We need the tip of a magnetic pick-up tool on a small robot. It lifts flat steel blanks of up to 30 g.

1. It sits upright in a plastic ring with a 7.4 mm bore, 11 mm outside and 6.5 mm high, and must not slip down through it. The ring's lower face is the datum, and touches the blank.
2. It holds a disc magnet, 3 mm across and 2 mm high, as near the blank as possible without being struck.
3. The magnet may chip and must be replaceable.
4. A bought ball stud with a 4 mm long M2.5 thread is screwed in on top.
5. Steel parts should be drawn by the magnet only, not by the tip's body.

It works in a dry room, and only one is needed.

Brass C360 turns cleanly and isn't magnetic, so the body itself draws no steel.

A 7 mm spigot, 6.5 mm long, fills the ring's height and leaves 0.2 mm all round for glue. Above it a 9.5 mm head, 7.5 mm high, rests on the ring, so carrying a blank can't depend on the glue alone. Pressing on a blank pushes the tip the other way, up off the ring, and there only the glue holds it; the ring's lower face, flush with the spigot, shares that load.

The magnet's seat is bored into the lower end, 3.1 mm wide and 2.1 mm deep. The magnet thus lies 0.1 mm above the datum: the ring and the brass take the knocks, and the gap costs little pull.

On top, an M2.5 thread 6 mm deep takes the stud. Its 2.05 mm tap drill goes on through to the magnet's seat. With the stud out, a thin punch pushes a chipped magnet from its glue. The outer edges at both ends are broken by 0.3 mm.

CAD program (OpenSCAD, mm):

```openscad
// Ferrule. Carries the pick-up magnet in its lower end; the shoulder sits on the ring.

$fn = 96;
eps = 0.01;

glue_gap = 0.1;
ring_h = 6.5;
ferrule_d = 9.5;
ferrule_h = 7.5;
spigot_d = 7;
ferrule_edge = 0.3;
magnet_d = 3;  // it pulls about 2.4 N, eight times the payload's weight
magnet_h = 2;
magnet_sink = 0.1;
ferrule_bore = 2.05;  // the tap drill goes through, so that the magnet can be pushed out
ferrule_thread_l = 6;
ball_thread = 2.5;

top = ring_h + ferrule_h;

// spigot and head, with their chamfered rims
module body() {
    rotate_extrude()
        polygon([
            [0, 0],
            [spigot_d / 2 - ferrule_edge, 0],
            [spigot_d / 2, ferrule_edge],
            [spigot_d / 2, ring_h],
            [ferrule_d / 2, ring_h],
            [ferrule_d / 2, top - ferrule_edge],
            [ferrule_d / 2 - ferrule_edge, top],
            [0, top]
        ]);
}

difference() {
    body();

    // magnet pocket and through bore
    translate([0, 0, -eps])
        cylinder(d = magnet_d + glue_gap, h = magnet_h + magnet_sink + eps);
    translate([0, 0, -eps])
        cylinder(d = ferrule_bore, h = top + 2 * eps);

    // ball thread
    translate([0, 0, top - ferrule_thread_l])
        cylinder(d = ball_thread, h = ferrule_thread_l + eps);
}
```
